At the free end of a ball screw we need something to carry its last bearing. The bearing is 26 outside and 8 wide, fixed to the screw, and must be free to slide as the screw warms.

Measure from the screw's axis. The base's seat is 33.5 below, with a groove 42.5 wide and 2.5 deep whose side at x = -21 is the alignment shoulder for the whole slide. Two M4 threads in the base are at x = ±25.5, 8 from the back, for screws 20 long. The base's walls leave 63 between them. A cover rests 27.5 above the axis, on two M2.5 screws at x = ±15, 5 from the back.

In front sits a stop plate 38 square, held by four M3 screws on a 38 circle at 45 degrees. It passes on blows of 3.3 kN along the axis. An end plate stands 16 behind the stop plate and can take them. Dry rooms, 500 a year.

The bearing's height and side position have to match a seat and a shoulder. I mill the support from 6061-T6 plate, bore it, and then cut sole and tongue to suit the bore. It is anodised.

It fills the 16 mm between stop plate and end plate, so a blow goes straight through into the end plate and doesn't rest on the two foot screws. The 26 bore runs right through without a shoulder, which lets the bearing float.

The tongue is 42 wide and 2 high, so it bears on the shoulder but not on the groove's floor. The foot is 59 wide, which passes between the walls, and 11 high, which leaves the M4 screws 9 mm in the base.

Above it the upright is 38 wide, as wide as the stop plate. That leaves 6 mm beside the bore, and about 4.5 between the bore and each M3 thread.

CAD program (OpenSCAD, mm):

```openscad
/*
Far support. The far bearing floats in its bore; its back bears on the end plate, which takes a blow on the stop plate.

The screw's axis runs along y at x = 0, z = 44, with z up; the support's front is at y = 328 and its back at y = 344.
In the names below, BUFFER_PLATE is the stop plate and FAR_PLATE the end plate.
*/

$fn = 96;
eps = 0.01;

LENGTH = 349;
STROKE = 150;
HOME = 118;  // middle of the carriage at its home position
OVERTRAVEL = 5;  // from each end of the stroke to its buffer
LEAD_IN = 0.5;  // chamfer on bores, spigots and shaft ends
PITCH = [[2, 0.4], [2.5, 0.45], [3, 0.5], [4, 0.7], [5, 0.8]];
CLEAR = [[2, 2.4], [2.5, 2.9], [3, 3.4], [4, 4.5], [5, 5.5]];
DRILL_POINT = 140;
COVER_THREAD = [2.5, 7, 8.5];  // diameter, thread depth, drilled depth
M3_LONG = [3, 10, 12];
RAIL_W = 42;
GUIDE_H = 16;  // rail and block together
SEAT_Z = 8;  // rail seat
LEDGE_Z = 10.5;  // the base's seat for the support
BLOCK_Z = SEAT_Z + GUIDE_H;
AXIS_Z = BLOCK_Z + 20;
COVER_Z = 74;
FAR_PLATE_T = 5;
BASE_END = LENGTH - FAR_PLATE_T;
TONGUE_H = 2;  // under the support, as wide as the rail
COVER_T = 2.5;
COVER_SCREW_X = 15;
COVER_SCREW_Y = LENGTH - 10;
CARRIAGE_L = 80;
END_RECESS = 10;
CARRIAGE_END = CARRIAGE_L / 2 - END_RECESS;
FLANGE_T = 10;
SUPPORT_BORE = 26;  // 6000
RETAINER_PCD = 38;
HOUSING_TOP = COVER_Z - COVER_T;
FOOT_W = 59;
FOOT_T = 11;
FOOT_SCREW_X = 25.5;
FOOT_Z = LEDGE_Z + FOOT_T;
BUFFER_T = 12;
BUFFER_PLATE_T = 3;
FAR_BUFFER_Y = HOME + STROKE + OVERTRAVEL + CARRIAGE_END + FLANGE_T;
SUPPORT_FACE = FAR_BUFFER_Y + BUFFER_T + BUFFER_PLATE_T;
SUPPORT_W = 38;
SUPPORT_R = 3;
EDGE_R = 1;  // outer corners of the foot and housing
SUPPORT_SCREW_Y = (SUPPORT_FACE + BASE_END) / 2;

function arc(x, z, r, from, to, steps = 24) =
    [for (i = [0 : steps]) let (a = from + (to - from) * i / steps) [x + r * cos(a), z + r * sin(a)]];

function mirrored(half) =
    concat(half, [for (i = [len(half) - 1 : -1 : 0]) [-half[i][0], half[i][1]]]);

// The room of a blind tapped hole, below z = 0.
module tapped_hole(size) {
    d = size[0];
    thread = size[1];
    drilled = size[2];
    core = d - lookup(d, PITCH);
    point = core / 2 / tan(DRILL_POINT / 2);
    rotate_extrude()
        polygon([
            [0, eps], [d / 2, eps], [d / 2, -thread], [core / 2, -thread],
            [core / 2, -drilled], [0, -drilled - point]
        ]);
}

// The room of a through bore with its lead-in, below z = 0.
module seat(d, depth) {
    rotate_extrude()
        polygon([
            [0, eps], [d / 2 + LEAD_IN, eps], [d / 2 + LEAD_IN, 0],
            [d / 2, -LEAD_IN], [d / 2, -depth - eps], [0, -depth - eps]
        ]);
}

// The far support above its flat sole, with the tongue that stands in the rail's groove
// and bears on the same shoulder as the rail.
module support_outline() {
    polygon(mirrored(concat(
        [
            [RAIL_W / 2 - LEAD_IN, LEDGE_Z - TONGUE_H],
            [RAIL_W / 2, LEDGE_Z - TONGUE_H + LEAD_IN],
            [RAIL_W / 2, LEDGE_Z],
            [FOOT_W / 2, LEDGE_Z]
        ],
        arc(FOOT_W / 2 - EDGE_R, FOOT_Z - EDGE_R, EDGE_R, 0, 90),
        arc(SUPPORT_W / 2 + SUPPORT_R, FOOT_Z + SUPPORT_R, SUPPORT_R, 270, 180),
        arc(SUPPORT_W / 2 - EDGE_R, HOUSING_TOP - EDGE_R, EDGE_R, 0, 90)
    )));
}

difference() {
    translate([0, BASE_END, 0])
        rotate([90, 0, 0])
            linear_extrude(BASE_END - SUPPORT_FACE)
                support_outline();

    // seat of the 6000 bearing, 26 H7
    translate([0, BASE_END, AXIS_Z])
        rotate([-90, 0, 0])
            seat(SUPPORT_BORE, BASE_END - SUPPORT_FACE);

    // buffer screws, four holes at 45 degrees on a bolt circle
    translate([0, SUPPORT_FACE, AXIS_Z])
        rotate([90, 0, 0])
            for (a = [45 : 90 : 315])
                rotate(a)
                    translate([RETAINER_PCD / 2, 0, 0])
                        tapped_hole(M3_LONG);

    for (side = [-1, 1]) {
        // cover screws
        translate([side * COVER_SCREW_X, COVER_SCREW_Y, HOUSING_TOP])
            tapped_hole(COVER_THREAD);

        // support screws
        translate([side * FOOT_SCREW_X, SUPPORT_SCREW_Y, LEDGE_Z - eps])
            cylinder(d = lookup(4, CLEAR), h = FOOT_T + 2 * eps);
    }
}
```
